- Two of these, one above the other by 80 mm, link each wheel carrier to a vehicle's frame. 960 a year.
- Datum: the frame pin's axis and the arm's middle plane. Both pins are 8 mm and parallel, 90 mm apart.
- Frame end: fits between walls at ±41 mm. Carrier end: straddles a block 37.8 mm wide.
- Pins run in flanged bushes, 10 mm outside, flange 15 × 1 mm, which press into the arm and run against walls and block.
- A damper with a 33 mm spring and 35 mm spring seats lies at 40 to 46° to the arms. It starts at the lower arm's carrier pin and ends at the upper arm's frame pin, and must pass through both arms.
- Worst load: 1.5 kN along the pins, 180 mm below the pair's mid height and up to 70 mm outward of the carrier pins, so 270 N m about the arms' length and 105 N m about the upright as well.
- Outdoors, wet, swinging 10° up and 3.5° down.

The damper needs a deep opening at the outer end of the lower arm and at the inner end of the upper one. If I turn the upper arm end for end, one piece serves both places, and 960 a year come from one program.

It is an H milled from 6061-T6, 79.7 mm wide and 16 mm thick, just more than the bushes' 15 mm flanges. The gap between the legs is 40 mm, which passes the spring seats with 2.5 mm a side. The deep fork goes 39 mm in from the pin; the seats reach about 37.

Between the forks stays a web 27 mm long, which ties the legs against the sideways load. The shallow fork has 12 mm corners and the deep one a full round. I estimate 150 MPa there, to be tested.

Turned round, a bush flange sits outside a leg at one place and inside at another. So each seat is chamfered by 1 mm at both mouths, to clear the flange's bend.

CAD program (FreeCAD, mm):

```python
"""Wishbone. Upper and lower arm alike; the deep fork takes the damper, so it faces outward below and inward above.
The origin lies on the shallow fork's pin: the frame pin of the lower arm, the carrier pin of the upper one."""

import FreeCAD as App
import Part
from FreeCAD import Vector

ARM_L = 90
BUSH_D = 10
BUSH_T = 1
FORK_Y = 41
ARM_T, ARM_HALF, ARM_GAP = 16, FORK_Y - BUSH_T - 0.15, 20  # the bushes' flanges stand 0.15 from the frame's plates and 0.1 from the carrier
ARM_WEB, ARM_FILLET = (24, 51), 12  # from and to; 1.5 kN on the axle, fore or aft, stresses the lower arm to 150 MPa


def slot(x0, x1, r):
    """Slot in XY, its ends centred on x0 and x1."""
    return Part.Face(Part.Wire([
        Part.Arc(Vector(x0, r, 0), Vector(x0 - r, 0, 0), Vector(x0, -r, 0)).toShape(),
        Part.LineSegment(Vector(x0, -r, 0), Vector(x1, -r, 0)).toShape(),
        Part.Arc(Vector(x1, -r, 0), Vector(x1 + r, 0, 0), Vector(x1, r, 0)).toShape(),
        Part.LineSegment(Vector(x1, r, 0), Vector(x0, r, 0)).toShape(),
    ]))


profile = slot(0, ARM_L, ARM_T / 2)
profile.rotate(Vector(0, 0, 0), Vector(1, 0, 0), -90)
profile.translate(Vector(0, -ARM_HALF, 0))
arm = profile.extrude(Vector(0, 2 * ARM_HALF, 0))

shallow = Part.makeBox(ARM_L, 2 * ARM_GAP, 2 * ARM_T, Vector(ARM_WEB[0] - ARM_L, -ARM_GAP, -ARM_T))
corners = [e for e in shallow.Edges if e.BoundBox.ZLength > ARM_T and e.CenterOfMass.x > 0]
arm = arm.cut(shallow.makeFillet(ARM_FILLET, corners))

deep = slot(ARM_WEB[1] + ARM_GAP, ARM_WEB[1] + ARM_L - ARM_GAP, ARM_GAP)
deep.translate(Vector(0, 0, -ARM_T))
arm = arm.cut(deep.extrude(Vector(0, 0, 2 * ARM_T)))

for x in (0, ARM_L):
    arm = arm.cut(Part.makeCylinder(BUSH_D / 2, 2 * ARM_HALF, Vector(x, -ARM_HALF, 0), Vector(0, 1, 0)))
    for y, out in ((ARM_HALF, 1), (ARM_GAP, -1)):
        for s in (1, -1):
            # either mouth leads a bush in and clears the bend of its flange
            r = BUSH_D / 2 + BUSH_T
            arm = arm.cut(Part.makeCone(r, 0, r, Vector(x, s * y, 0), Vector(0, -s * out, 0)))

result = arm.removeSplitter()
Part.show(result)
```
